- In a cash drawer's latch, two flat levers swing on pins like this one, and a third pin is the stop for one lever's edge. Three per product, 90,000 a year.
- Datum: top face of the carrying plate, which is 2 mm thick with 4.1 mm holes.
- The levers lie on that face. They are 2 mm thick, with 6.3 mm pivot holes, and must swing freely but not lift off. The stop must also keep its lever's edge down and touch it at a 3 mm radius.
- Below the plate there is 3 mm of air, but only 1.8 mm at one lever's pivot, where the foot of the case's rear wall runs under the plate; above the levers, keep under 4 mm.
- Worst side load at a pivot: about 30 N.
- 1,000,000 swings, greased, indoors. Never taken apart.

Since it never comes apart, a shouldered rivet replaces screw, sleeve and washer. It is cold headed from C10C and zinc plated, and the same piece serves all three places.

The shoulder is 6 mm across and 2.3 mm high. It seats on the plate, so the set tail grips the plate and not the lever, and a 2 mm lever keeps 0.3 mm of end play. Set the tail by orbital riveting, and no harder than it needs: too much force swells the shoulder or sinks it into the plate, and takes up that play. A straight press won't do, since the shoulder is no wider than the set tail and no harder, and would be squashed along with it. The 10 mm head, 1.8 mm thick, overlaps the 6.3 mm hole by nearly 2 mm all round and holds the stopped lever's edge down too.

The 4 mm tail passes through the plate and is upset to 6 x 1 mm underneath, which leaves 2 mm of the air free, or 0.8 mm above the rear wall's foot. Loads are small: 30 N on 6 x 2 mm of lever is 2.5 MPa, and 30 N across the tail's 12.6 mm² is 2.4 MPa. The sizes come from wear and from setting the tail cleanly, not from strength.

CAD program (CadQuery, mm):

```python
"""Rivet. As set, or with the plain tail that it has before."""

import cadquery as cq

PLATE_T = 2
RIVET_D, RIVET_TAIL, RIVET_HEAD, RIVET_PLAY, RIVET_SET = 6, 4, (10, 1.8), 0.3, (6, 1)
tail = None

rivet = (
    cq.Workplane("XY")
    .circle(RIVET_D / 2)
    .extrude(PLATE_T + RIVET_PLAY)
    .union(
        cq.Workplane("XY", origin=(0, 0, PLATE_T + RIVET_PLAY))
        .circle(RIVET_HEAD[0] / 2)
        .extrude(RIVET_HEAD[1])
    )
    .union(cq.Workplane("XY").circle(RIVET_TAIL / 2).extrude(-(tail or PLATE_T)))
)
if not tail:
    rivet = rivet.union(
        cq.Workplane("XY", origin=(0, 0, -PLATE_T))
        .circle(RIVET_SET[0] / 2)
        .extrude(-RIVET_SET[1])
    )

result = rivet
```
